- It ties one end of an upright sensor panel to a standoff on a small rover, and is slid down the standoff from above.
- Datum: the standoff's axis, x toward the panel's middle, y to the rear.
- Standoff: hexagon, 4.7 across flats and 5.4 across corners.
- Panel: 6 mm thick, from y 0 to 6, with its end at x 2.7.
- The panel's end has a notch 8.4 mm high, cut in to x 6.4. Above and below the notch the panel is whole.
- Load: 7 N rearward from the panel, while the rover pushes against a post.
- Both ends of the panel need one, left and right. 1,000 a year.

All the working faces run parallel to the standoff, so one flat profile does the job, laser-cut from 8 mm acrylic. That thickness fills the panel's 8.4 mm notch with 0.4 mm of play.

A round eye of 5.8 mm passes the hexagon's corners, with at least 3.3 mm of wall around it. The fork is 6.4 mm wide for the 6 mm panel. It runs from x 11 to 6.2, so it holds 4.6 mm of whole panel, and the solid part behind it sits in the notch.

The rear prong is the thinner, at 3.1 mm. With 7 N at its tip it sees 7 x 4.8 = 34 N mm over 8 x 3.1²/6 = 12.8 mm³, under 3 MPa.

Seen from the other face the profile is its mirror image, so turning the clip over serves the other end.

The part in CadQuery (millimetres):

```python
"""Panel clip. An eye for the standoff, and a fork that takes the end of the front panel.
The standoff's axis is the origin; x runs away from the panel's middle, opposite to the brief's x, so the fork is at -x."""

import cadquery as cq

THICK = 6
STANDOFF_X = 63
CLIP_T = 8
CLIP_HOLE = 5.8
CLIP_WEB = 3.3
CLIP_TIP_X, CLIP_LAP_X, LAP_PLAY = 52, 56.6, 0.4

eye, tip = CLIP_HOLE / 2 + CLIP_WEB, CLIP_TIP_X - STANDOFF_X

slot = cq.Workplane("XY", origin=(tip, -LAP_PLAY / 2, 0)).box(
    CLIP_LAP_X - CLIP_TIP_X + LAP_PLAY / 2, THICK + LAP_PLAY, CLIP_T, centered=False
)
bore = cq.Workplane("XY").circle(CLIP_HOLE / 2).extrude(CLIP_T)

clip = (
    cq.Workplane("XY", origin=(tip, -eye, 0))
    .box(eye - tip, eye + THICK + CLIP_WEB, CLIP_T, centered=False)
    .edges("|Z")
    .fillet(1)
    .cut(slot)
    .cut(bore)
)

result = clip
```
